Four of these hold the lift-out handles of a cart, so the year's need is 12,000.

Datum: the outer face of a flat steel wall, on a handle leg's centre line, at the level where the handle's lowest bar must come to rest. The wall runs from 7 mm to 134 mm below that level, and ends 21.5 mm to one side of the leg. The socket is welded to it.

The leg is a 26.9 mm round tube. The bar is 15 mm wide, is centred on the leg and ends against its side. A lock screw sticks 7 mm out of the wall, 74 mm below the datum, and must reach the leg.

A push puts 220 N on the leg, 829 mm above the datum, towards or away from the wall. Everything gets 0.08 mm of paint after welding, and the handle must still lift out by hand. Water must not stand inside.

The wall can serve as one side, so the socket is a U with its open side against it. That leaves the lock screw a clear way to the leg, and gives two straight edges to weld down.

The push makes a couple of 220 x 829 = 182 N·m. Over a height of 95 mm that is about 1.9 kN at the foot, and 2.1 kN at the rim, where the push itself is added. So it is when the leg is pulled away from the wall. Pushed towards it, the leg bears on the wall's top edge, 7 mm below the rim: 220 x 836 / 88 gives about 2.1 kN at the foot, and 2.3 kN at that edge. A shorter socket would raise all these forces and let the handle wobble more.

The round is 28.5 mm inside. With the wall it leaves 1 mm of play fore and aft, about 0.7 mm once painted, and more sideways for errors in the legs' spacing. The 3 mm rim is the bar's seat, and the bottom is open to drain.

It is S235, cropped from strip as wide as the socket is tall and formed in one press stroke. The weld ends need a load test.

CAD program (CadQuery, mm):

```python
"""Socket. A U that the flat steel wall closes; its origin is the centre of the round, at the rim."""

import cadquery as cq

SOCKET_BORE = 28.5
SOCKET_T = 3
SOCKET_H = 95
FIT_UP = 0.1  # gap between the U's edges and the wall
HOOP_D = 26.9
LEG_PLAY = 1
SOCKET_FLAT = HOOP_D + LEG_PLAY - SOCKET_BORE / 2 - FIT_UP

inner = SOCKET_BORE / 2
outer = inner + SOCKET_T

socket = (
    cq.Workplane("XY")
    .moveTo(-SOCKET_FLAT, outer)
    .lineTo(0, outer)
    .threePointArc((outer, 0), (0, -outer))
    .lineTo(-SOCKET_FLAT, -outer)
    .lineTo(-SOCKET_FLAT, -inner)
    .lineTo(0, -inner)
    .threePointArc((inner, 0), (0, inner))
    .lineTo(-SOCKET_FLAT, inner)
    .close()
    .extrude(-SOCKET_H)
)

result = socket
```
